We need a robot's forearm, carrying a wrist and 2 kg centred 180 mm beyond the wrist axis. Zero lies on the roll axis, above the elbow; x forward, y up, z to the cable side; mm.

- Rear: reducer output face x 85, 45 across, eight M3 on 34; its 22 mm shaft stands 1 proud. A 17.55 mm cable tube presses in on the axis. A 4 mm stop pin at y 30.5 reaches back to x 78. The elbow ends at x 82. A 4 mm zero pin enters from the cable side at x 88.
- Wrist: 57 wide, 58 at its nose, turning ±120° about z at x 270, sweeping 53 back. Reducer seat z −42, body 38, six M3 on 47. Journal seat z 42, pilot 27.8, four M3 on 35. Through the same fork arm go a 4 mm stop pin at x 293.5, reaching in to z 26, and a 4 mm zero pin at x 246.5.
- Motor: 28 square, 78 long, at x 176.5 from z −42; plate screws M3 at (197.5, 12), (155.5, −12).
- Socket block: on y 41, x 116 to 160, 52 wide; four M3 at x 120.5 and 155.5, z ±21.5. Its tubes and wires drop into the room between them.
- Cables: on the cable side, M4 earth screws at (220, ±16) and an M3 clip at (211, −8); inside the opposite wall, an M4 standoff at (127, −18); on top, an M4 clip at x 212, y 35, z 36.
- Side covers: M3 at (137, ±30.5), (228, ±28).

Peak roll torque 15 N m. Build rate 1,000 a year.

The forearm is a closed root, a room for motor and cables, and a fork. I cast it in A356 by gravity, with one sand core for the room and one for the fork's gap, and mill it from five sides.

The fork arms run from 30 to 42 mm off centre. They are 12 mm thick and leave 1.5 mm beside the wrist, 1 mm beside its nose. The throat stops at x 214, 56 mm behind the wrist axis and 3 mm clear of its sweep.

The root is 80 mm across. Its floor is 6 mm thick between the output face and the screw heads. Those heads span 39.5 mm, so a 42 mm hole through the throat lets a key reach them all.

The motor lies across the room and ends at z 36, inside the side face at 42. An 88 by 48 mm window on the cable side gives hands room to plug the wires. The socket block gets a milled flat on top.

CAD program (CadQuery, mm):

```python
"""Forearm."""

import math
import cadquery as cq

FOREARM_LENGTH = 270
ZERO_PIN, ZERO_DEPTH, GAUGE_PITCH = 4, 5.5, {"J4": 26}
DRAFT = 1.5
STOCK, WALL, LEAD_IN, PILOT = 2, 4.5, 0.5, 2  # machining stock, cast wall, chamfer and depth of a pilot
PIN_FIT = 0.02  # the hole that keeps an m6 pin is reamed this much under size
PITCH = {3: 0.5, 4: 0.7}
CLEAR = {3: 3.4}
DRILL_POINT, MOUTH = 140, 0.3  # degrees; chamfer of a reamed hole
GATE_ROOM, GATE_ROOM_DEPTH = 14, 0.6  # relief in a rim, under the trimmed gate of its cover
PLUG_HOLE = 42  # service openings
DOWEL = (4, 12)
EARTH_THREAD = 8.5
# sealed strain wave reducer with crossed roller bearing, hollow size 14
SIZE_14 = {"face": 19, "shaft": 22, "out_d": 45, "out_pcd": 34, "out_n": 8}
MINI_PCD = 47
MINI_BODY = 38
GT2 = 2  # GT2, 2 mm pitch
BELT = {"J5": (GT2, 116, 20, 25)}  # pitch, teeth, driven, driver


def ring(pcd, count, start=None, centre=(0, 0)):
    """Evenly spaced places on a circle; without a start angle they straddle the first axis."""
    angles = [math.radians((180 / count if start is None else start) + 360 * k / count) for k in range(count)]
    return [(centre[0] + pcd / 2 * math.cos(a), centre[1] + pcd / 2 * math.sin(a)) for a in angles]


def polar(radius, angle, centre=(0, 0)):
    return ring(2 * radius, 1, angle, centre)[0]


def both(*spots):
    """Each place and its mirror image."""
    return [(u, way * v) for u, v in spots for way in (1, -1)]


def moved(spots, du, dv=0):
    return [(u + du, v + dv) for u, v in spots]


def oblong(u0, v0, u1, v1, r):
    """The corner circles of a rounded rectangle."""
    return [(u0 + r, v0 + r, r), (u1 - r, v0 + r, r), (u1 - r, v1 - r, r), (u0 + r, v1 - r, r)]


def pitch_radius(pitch, teeth):
    return teeth * pitch / (2 * math.pi)


def span(pitch, teeth, driven, driver):
    """Distance between the pulleys of a taut belt."""
    free = (teeth - (driven + driver) / 2) * pitch
    return (free + math.sqrt(free ** 2 - 8 * pitch_radius(pitch, driven - driver) ** 2)) / 4


# Sections of round features as (radius, height), with the mouth at height 0
def recess(d, depth):
    return [(0, 1), (d / 2, 1), (d / 2, -depth), (0, -depth)]


def seat(d, depth):
    """Bored H7, with a lead-in."""
    r = d / 2
    return [(0, 0), (r + LEAD_IN, 0), (r, -LEAD_IN), (r, -depth), (0, -depth)]


def drill_tip(d):
    return d / 2 / math.tan(math.radians(DRILL_POINT / 2))


def drilled(d, depth, flat=False):
    return [(0, 0), (d / 2, 0), (d / 2, -depth), (0, -depth - (0 if flat else drill_tip(d)))]


def reamed(d, depth):
    r, core, deep = d / 2, round(d - (0.2 if d < 13 else 0.5), 1), depth + 0.8
    return [(0, 0), (r + MOUTH, 0), (r, -MOUTH), (r, -depth),
            (core / 2, -depth), (core / 2, -deep), (0, -deep - drill_tip(core))]


def tapped(d, depth):
    r, core, deep = d / 2, round(d - PITCH[d], 2), depth + 2 * PITCH[d]
    return [(0, 0), (r, 0), (r, -depth), (core / 2, -depth), (core / 2, -deep), (0, -deep - drill_tip(core))]


CENTRE = [(0, 0)]
ROLL_LINER = (17.5, 15.5, 72)
ROLL_SEAT = 66
ROLL_FACE = ROLL_SEAT + SIZE_14["face"]
ROLL_PIN_R = 30.5
ROLL_ZERO_X = 62
J5_SPOT = (FOREARM_LENGTH, 0)
FOREARM = [(142, 0, 39), (*J5_SPOT, 35)]
ROOT = [(40, ROLL_FACE - PILOT), (40, 96), (37, 112), (36, 140)]  # radius and place
ROOT_FLOOR, FORK_IN, FORK_OUT, THROAT_X = 91, 30, 42, 214
FOREARM_ROOM, FOREARM_WINDOW = 36, (116, -24, 204, 24)
FORK_RIB = (198, 22.5)  # the free corner of a rib in the throat, through which one arm of the fork feeds the other as the casting freezes
PITCH_MOTOR_X, PITCH_EARS = FOREARM_LENGTH - span(*BELT["J5"]), [(21, 12), (-21, -12)]
FOREARM_TIE = (127, -18)
FOREARM_EARTHS = both((220, 16))
CLIP_SPOT = (211, -8)
TRUNNION_PILOT = 28
TRUNNION_PCD = 35
PITCH_STOP_R = 23.5
PORT_X, PORT_Y, PORT_W = (116, 160), 41, 52  # connector box on the forearm
PORT_SCREWS = both((120.5, 21.5), (155.5, 21.5))
LEAD_CLIP_SPOT = (212, 36)
LEAD_CLIP_Y = 35
COVER_SCREWS = both((137, 30.5), (228, 28))
FOREARM_GATE = [(FOREARM[0][0] - FOREARM[0][2] - 3, 0)]
# section, level of the mouth, spots
FOREARM_CUTS = {
    "-Z": [
        # room for the cover's gate
        (recess(GATE_ROOM, GATE_ROOM_DEPTH), -FORK_OUT, FOREARM_GATE),
        # reducer bore
        (seat(MINI_BODY, FORK_OUT - FORK_IN + 1), -FORK_OUT, [J5_SPOT]),
        # reducer
        (tapped(3, 7), -FORK_OUT, ring(MINI_PCD, 6, centre=J5_SPOT)),
        # cover and motor plate
        (tapped(3, 7), -FORK_OUT, COVER_SCREWS + moved(PITCH_EARS, PITCH_MOTOR_X)),
        # standoff
        (tapped(4, 7.5), -FORK_OUT, [FOREARM_TIE]),
    ],
    "+Z": [
        # room for the cover's gate
        (recess(GATE_ROOM, GATE_ROOM_DEPTH), FORK_OUT, FOREARM_GATE),
        # trunnion bore
        (seat(TRUNNION_PILOT, FORK_OUT - FORK_IN + 1), FORK_OUT, [J5_SPOT]),
        # stop pin
        (reamed(4 - PIN_FIT, 13), FORK_OUT, [polar(PITCH_STOP_R, 0, J5_SPOT)]),
        # J5 zero
        (reamed(ZERO_PIN, 13), FORK_OUT, [polar(PITCH_STOP_R, 180, J5_SPOT)]),
        # J4 zero
        (reamed(ZERO_PIN, ZERO_DEPTH), ROOT[0][0], [(ROLL_ZERO_X + GAUGE_PITCH["J4"], 0)]),
        # earth points
        (tapped(4, EARTH_THREAD), FORK_OUT, FOREARM_EARTHS),
        # cover, cable clip and trunnion
        (tapped(3, 7), FORK_OUT, COVER_SCREWS + [CLIP_SPOT] + ring(TRUNNION_PCD, 4, centre=J5_SPOT)),
    ],
    "-X": [
        # J4 pilot
        (seat(SIZE_14["out_d"], PILOT), ROOT[0][1], CENTRE),
        # room for the hollow shaft
        (recess(SIZE_14["shaft"] + 3, 1.5), ROLL_FACE, CENTRE),
        # liner
        (reamed(ROLL_LINER[0], 8), ROLL_FACE + 1.5, CENTRE),
        # J4 stop pin
        (reamed(DOWEL[0] - PIN_FIT, 7), ROOT[0][1], [(ROLL_PIN_R, 0)]),
        # output screws
        (drilled(CLEAR[3], 9), ROLL_FACE, ring(SIZE_14["out_pcd"], SIZE_14["out_n"])),
    ],
    "+X": [
        # way for the key, and screw face
        (drilled(PLUG_HOLE, THROAT_X - ROOT_FLOOR, flat=True), THROAT_X, CENTRE),
    ],
    "+Y": [
        # spot face of the hand lead's clip
        (drilled(10, 2, flat=True), LEAD_CLIP_Y + 2, [LEAD_CLIP_SPOT]),
        # port block
        (tapped(3, 8), PORT_Y, PORT_SCREWS),
        # hand lead's clip
        (tapped(4, 7), LEAD_CLIP_Y, [LEAD_CLIP_SPOT]),
    ],
}
SIDES = {"+X": (1, 0, 0), "-X": (-1, 0, 0), "+Y": (0, 1, 0), "+Z": (0, 0, 1), "-Z": (0, 0, -1)}


def on_side(side, spot, level):
    u, v = spot
    return {"X": (level, u, v), "Y": (u, level, v), "Z": (u, v, level)}[side[1]]


def arcs_round(circles, inset=0):
    """Start, middle and end of each arc of a band laid anticlockwise round circles (x, y, r)."""
    circles = [(x, y, r - inset) for x, y, r in circles]
    normals = [math.atan2(y1 - y0, x1 - x0) - math.acos((r0 - r1) / math.hypot(x1 - x0, y1 - y0))
               for (x0, y0, r0), (x1, y1, r1) in zip(circles, circles[1:] + circles[:1])]
    arcs = []
    for k, (x, y, r) in enumerate(circles):
        sweep = (normals[k] - normals[k - 1]) % (2 * math.pi)
        arcs.append([polar(r, math.degrees(normals[k - 1] + share * sweep), (x, y)) for share in (0, 0.5, 1)])
    return arcs


def outline(workplane, circles, inset=0):
    """A wire of tangent lines and arcs round the circles."""
    if len(circles) == 1:
        x, y, r = circles[0]
        return workplane.moveTo(x, y).circle(r - inset)
    arcs = arcs_round(circles, inset)
    wire = workplane.moveTo(*arcs[0][0])
    for arc, following in zip(arcs, arcs[1:] + arcs[:1]):
        wire = wire.threePointArc(arc[1], arc[2]).lineTo(*following[0])
    return wire.close()


def slab(circles, z0, z1, draft=DRAFT, inset=0):
    """The outline drawn from z0 to z1, narrowing by the draft."""
    body = outline(cq.Workplane("XY"), circles, inset).extrude(abs(z1 - z0), taper=draft)
    if z1 < z0:
        body = body.mirror("XY")
    return body.translate((0, 0, z0))


def parted(circles, half):
    """A body that narrows both ways from the parting at z = 0."""
    return slab(circles, 0, half).union(slab(circles, 0, -half))


def turned(profile, blends=()):
    """A closed profile of (radius, z) revolved about z; blends: (index of a corner, radius)."""
    section = cq.Sketch().polygon([*profile, profile[0]])
    for k, r in blends:
        corner = cq.selectors.NearestToPointSelector((*profile[k], 0))
        section = section.vertices(corner).fillet(r).reset()
    return cq.Workplane("XZ").placeSketch(section).revolve(360, (0, 0, 0), (0, 1, 0))


def along_x(body):
    return body.rotate((0, 0, 0), (0, 1, 0), 90)


def blended(body, other, r):
    """Joins two bodies and rounds the edges along which they meet."""
    old = cq.Compound.makeCompound(body.edges().vals() + other.edges().vals())

    def is_new(edge):
        return old.distance(cq.Vertex.makeVertex(*edge.positionAt(0.5).toTuple())) > 1e-3

    return body.union(other).edges().filter(is_new).fillet(r)


# Skin of the casting
start = ROOT[0][1] - STOCK
root = along_x(turned([(0, start - 1.2), (ROOT[0][0], start), *ROOT[1:], (0, ROOT[-1][1])], [(2, 40), (3, 60)]))
port = parted(oblong(PORT_X[0] - 1.5, 10, PORT_X[1] + 1.5, PORT_Y + STOCK + 0.5, 3), PORT_W / 2 + 1)
skin = blended(parted(FOREARM, FORK_OUT + STOCK), root, 2)
skin = blended(skin, port, 2)

# Cores
x, out = PITCH_MOTOR_X, FORK_OUT + 20
throat = [(150, -45, 10), (THROAT_X - 16, -25, 16), (THROAT_X - 16, 25, 16), (150, 45, 10), (60, 0, 60)]
room = (
    slab(FOREARM, -FOREARM_ROOM, FOREARM_ROOM, 0, inset=WALL + 0.5)
    .intersect(slab(throat, -out, out, 0, inset=WALL + 0.5))
    .cut(slab(oblong(*FORK_RIB, FOREARM_LENGTH, out, 4), -out, out, 0))
    .union(along_x(turned([(0, ROOT_FLOOR + STOCK), (34, ROOT_FLOOR + STOCK), (30, 135), (0, 135)], [(1, 4)])))
    .union(slab(oblong(*FOREARM_WINDOW, 14), 30, out))
    .union(slab(oblong(x - 17, -15.5, x + 17, 15.5, 4), -30, -out))
)
gap = (
    parted(oblong(170, -58, FOREARM_LENGTH + 55, 58, 6), FORK_IN)
    .cut(slab(throat, -out, out, 0))
    .union(slab([(*J5_SPOT, MINI_BODY / 2 - STOCK)], -20, -out))
    .union(slab([(*J5_SPOT, TRUNNION_PILOT / 2 - STOCK)], 20, out))
)
forearm = skin.cut(room).cut(gap)

# Milled faces: belt side, harness side, root and seat of the port block
milled = (
    cq.Workplane("XY")
    .box(250, 100, 2 * FORK_OUT, centered=(False, False, True))
    .translate((ROOT[0][1], PORT_Y - 100, 0))
)
forearm = forearm.intersect(milled)

# Way for tubes and wires
way = outline(cq.Workplane("XZ", origin=(0, PORT_Y, 0)), oblong(122, -20.5, 153, 20.5, 6.5)).extrude(PORT_Y - 22)
forearm = forearm.cut(way)

# Seats and holes
for side, cuts in FOREARM_CUTS.items():
    for profile, level, spots in cuts:
        tool = turned(profile).val()
        places = [cq.Plane(on_side(side, spot, level), normal=SIDES[side]).location for spot in spots]
        forearm = forearm.cut(cq.Compound.makeCompound([tool.moved(place) for place in places]))

result = forearm
```
